In a handheld light meter this part alone joins the focusing lens to the optical block behind it, keeps stray light out between them, and fixes both to one half of the housing. On the lens axis, with z aft and seen from the front, a sleeve with an M45 x 0.75 thread enters from z = 3 to 9 and seats on the face at z = 3; a lens tail, 43 mm across over a screw head, slides behind it as far as z = 22.5, displacing 11 cm³ that must not be trapped; the block's face is at z = 52, where the rays fill 16 mm, and two M3 screws enter there at 6.6 up, 11.7 left and 12.4 up, 5.3 right. Housing bosses for 2.9 mm screws meet it 1.5 mm left of the axis at 28.5 up and 28.5 down (z = 15) and 23 down (z = 37.5); room above is 34 mm, but 19 mm behind z = 39; a hand may press 50 N down at z = −45, and 3,000 are needed yearly.

Lens and block must stay in line under a hand's push, so one stiff piece spans them. It is die-cast in aluminium A380, with a slide for the light path. The sleeve's seat and the rear face are then turned, and the holes are drilled in a jig.

The barrel is 49.5 mm outside and 44.2 mm inside, which clears the tail's screw head. Behind it a cone closes to a 17 mm throat, just wider than the rays, and so acts as the baffle. Black paint takes the remaining glare. A flange 34 mm across, about 7 mm thick, gives the M3 screws their thread.

Two wings, 3 mm thick and in the plane of the axis, reach the three bosses. With 50 N at z = −45, the worst screw takes at most 17 + 54 = 71 N, or 8 MPa of bearing pressure on the wing.

A 2 mm hole at z = 12.5, just behind the sleeve, lets the displaced air in and out.

The part in CadQuery (millimetres):

```python
"""Chassis. z runs aft along the lens axis, x up and y to the right, seen from the front.

LENS_AXIS and FINDER_AXIS are places (up, right) in the housing; they only set the angle of the block's screws.
"""

import math
import cadquery as cq

LENS_AXIS, FINDER_AXIS = (176, -8.5), (151, 0)
FINDER_TURN = math.degrees(math.atan2(FINDER_AXIS[1] - LENS_AXIS[1], FINDER_AXIS[0] - LENS_AXIS[0]))
BLOCK_FRONT = 52
CHASSIS_OUT = [(49.5, 3), (49.5, 25), (23, 43), (23, 44.6), (34, 45.2), (34, BLOCK_FRONT)]
CHASSIS_IN = [(45, 3), (45, 10.5), (44.2, 10.5), (44.2, 23.5), (42.4, 23.5), (18, 41.5), (17, BLOCK_FRONT)]  # its throat is the baffle
BREATHER_D, BREATHER_Z = 2, 12.5  # lets air in and out behind the cell as it is focused; the cell's tail shades it
WINGS = [[(20, 8), (32.5, 11), (32.5, 19), (20, 26)], [(-20, 8), (-32.5, 11), (-32.5, 19), (-27, 42), (-10, 42)]]
WING_T, WING_SCREWS = 3, [(28.5, 15), (-28.5, 15), (-23, 37.5)]
BLOCK_BOLTS = [(-10, -9), (-10, 9)]


def turned(outline):
    """The body of revolution within an outline."""
    points = [(0, outline[0][1]), *[(d / 2, z) for d, z in outline], (0, outline[-1][1])]
    return cq.Workplane("XZ").polyline(points).close().revolve(360, (0, 0), (0, 1))


def chassis_body(outside, inside):
    body = turned(outside)
    for wing in WINGS:
        points = wing[::1 if wing[0][0] > 0 else -1]
        outline = cq.Sketch().polygon([*points, points[0]]).vertices().fillet(3)
        body = body.union(cq.Workplane("XZ").placeSketch(outline).extrude(WING_T / 2, both=True, taper=3))
    return body.cut(turned(inside))


screws = cq.Workplane("XZ").pushPoints(WING_SCREWS).circle(3.3 / 2).extrude(WING_T / 2, both=True)
bolts = (
    cq.Workplane("XY", origin=(0, 0, BLOCK_FRONT))
    .transformed(rotate=(0, 0, FINDER_TURN))
    .pushPoints(BLOCK_BOLTS)
    .circle(3 / 2)
    .extrude(-8)
)
# on the left seen from the front, away from the backlight of the meter's display on the right
breather = (
    cq.Workplane("XZ", origin=(0, -CHASSIS_OUT[0][0] / 2, BREATHER_Z))
    .circle(BREATHER_D / 2)
    .extrude(-4)
)

result = chassis_body(CHASSIS_OUT, CHASSIS_IN).cut(screws).cut(bolts).cut(breather)
```
